Fixed joint of a small loom: a plastic bar is squeezed on an M6 × 1 threaded rod between a stop on its outer side and this nut on its inner side. The squeeze keeps the rod square and stops it turning.

- The nut bears on a plastic washer, 14 mm outside and 6.6 mm bore.
- It is tightened once, with a spanner, to 0.8 N m. That gives 330 to 670 N, depending on friction; the loom's warp adds up to 100 N.
- A wing nut on the same rod comes to 7.4 mm from the washer, its wings passing 7.5 mm from the axis. The table is 7 mm below the axis.
- Quantity: 200 a year, from a printing workshop without moulds.

Height is scarce here: the wing nut comes to 7.4 mm from the washer. The nut is 6.4 mm high, which leaves 1 mm free and, behind the countersink, 5.5 mm of full thread.

That is short for plastic. It is estimated to strip at about 1,320 N, against 770 N at worst, and this needs a test. Tightening only once keeps wear low.

The hexagon is 12 mm across flats, so 3 mm of plastic stands round the thread, while the rounded corners stay 6.8 mm from the axis and clear both the table and the wings. Both ends have 45° chamfers at the corners, leaving a bearing face 11.6 mm across.

It is PLA, printed solid with the bore upright, then drilled and tapped through from a 5 mm core hole.

CAD program (FreeCAD, mm):

```python
"""Hex nut. It bears on the washer at z = 0."""

from math import cos, radians, sin, tan

import FreeCAD as App
import Part
from FreeCAD import Vector

THREAD, PITCH = 6, 1
TAP_DRILL = THREAD - PITCH
NUT_FLATS = 12
HEX_HEIGHT = 6.4
DOME_D = 11.6
NUT_CHAMFER = 45
NUT_CORNER, MOUTH = 1, 6.8  # radius of the corners; diameter of a thread's countersink


def hexagon(height, top_chamfer):
    """The nut's body, its corners chamfered at both ends."""
    land, corner = DOME_D / 2, NUT_FLATS / 2 / cos(radians(30))
    rise, drop = [(corner - land) * tan(radians(angle)) for angle in (NUT_CHAMFER, top_chamfer)]
    profile = [(0, 0), (land, 0), (corner, rise), (corner, height - drop), (land, height), (0, height), (0, 0)]
    envelope = Part.Face(Part.makePolygon([Vector(x, 0, z) for x, z in profile])).revolve(
        Vector(0, 0, 0), Vector(0, 0, 1), 360
    )
    corners = [
        Vector(corner * cos(radians(60 * i)), corner * sin(radians(60 * i)), 0) for i in range(6)
    ]
    prism = Part.Face(Part.makePolygon(corners + corners[:1])).extrude(Vector(0, 0, height))
    uprights = [e for e in prism.Edges if e.BoundBox.ZLength > height / 2]
    return prism.makeFillet(NUT_CORNER, uprights).common(envelope)


drill = Part.makeCylinder(TAP_DRILL / 2, HEX_HEIGHT)
sink_depth = MOUTH / 2  # 90 degree countersink
countersink = Part.makeCone(0, MOUTH / 2, sink_depth, Vector(0, 0, HEX_HEIGHT - sink_depth))

result = hexagon(HEX_HEIGHT, NUT_CHAMFER).cut(drill).cut(countersink)
Part.show(result)
```
